Squeezed tight, this part locks a 14 mm motor shaft into a hub so that friction carries 10.6 Nm both ways; slackened, it must let go. The hub's end is 16.98 mm outside, slit into four jaws 1.5 mm thick, with 11.1 mm of length between a shoulder and a circlip. It all spins at 3,000 rpm in a 43 mm bore, and the fitter's only access is an 8 mm hole at right angles to the axis, in the part's middle plane and 12 mm to one side of the axis. We make 1,500 gearboxes a year with one in each.

The access hole fixes the screw: across the collar, 12 mm off the axis. An M5 at 9 Nm pulls about 9 kN across a 1.5 mm slit. With the back of the ring as hinge, that presses the jaws with some 18 kN, good for 2 x 18,000 x 0.1 x 7 mm = 25 Nm before the jaws' own stiffness.

The ring is 36 mm outside, 11 mm wide and bored 17 mm, so it slides on with 0.02 mm of play. The 9 mm counterbore gives the screw's head a flat seat and leaves 1 mm of metal toward each end face. Between screw hole and bore only 0.75 mm is left.

At 3,000 rpm the slit and counterbore would unbalance it, so a flat 16 mm from the axis takes metal off the opposite side. It is turned from 42CrMo4, drilled, tapped, milled, slit and blackened.

The part in build123d (millimetres):

```python
"""Clamp collar."""

from build123d import *

EDGE = 0.5
CLAMP_BORE = 17
CLAMP_OD = 36
CLAMP_W = 11
CLAMP_SLIT = 1.5
CLAMP_OFFSET = 12
CLAMP_SCREW = 5
CLAMP_HOLE = 5.5
CLAMP_COUNTERBORE = 9
CLAMP_SEAT = 7.5
BALANCE_FLAT = 16  # from the axis; it balances slit, counterbore and screw to 4 g mm
CUT = Mode.SUBTRACT
UP = (Align.CENTER, Align.CENTER, Align.MIN)


def rod(d, z0, z1, mode=Mode.ADD):
    """A cylinder on the z axis, between two heights."""
    with Locations((0, 0, min(z0, z1))):
        Cylinder(d / 2, abs(z1 - z0), align=UP, mode=mode)


with BuildPart() as collar:
    Cylinder(CLAMP_OD / 2, CLAMP_W)
    Hole(CLAMP_BORE / 2)
    chamfer(collar.edges().filter_by(GeomType.CIRCLE), EDGE)
    Box(CLAMP_OD, CLAMP_SLIT, CLAMP_W, align=(Align.MIN, Align.CENTER, Align.CENTER), mode=CUT)
    with Locations(Pos(X=CLAMP_OFFSET) * Rot(X=-90)):
        rod(CLAMP_SCREW, -CLAMP_OD / 2, 0, CUT)
        rod(CLAMP_HOLE, 0, CLAMP_SEAT, CUT)
        rod(CLAMP_COUNTERBORE, CLAMP_SEAT, CLAMP_OD / 2, CUT)
    with Locations((-BALANCE_FLAT, 0)):
        Box(CLAMP_OD, CLAMP_OD, CLAMP_W, align=(Align.MAX, Align.CENTER, Align.CENTER), mode=CUT)

result = collar.part
```
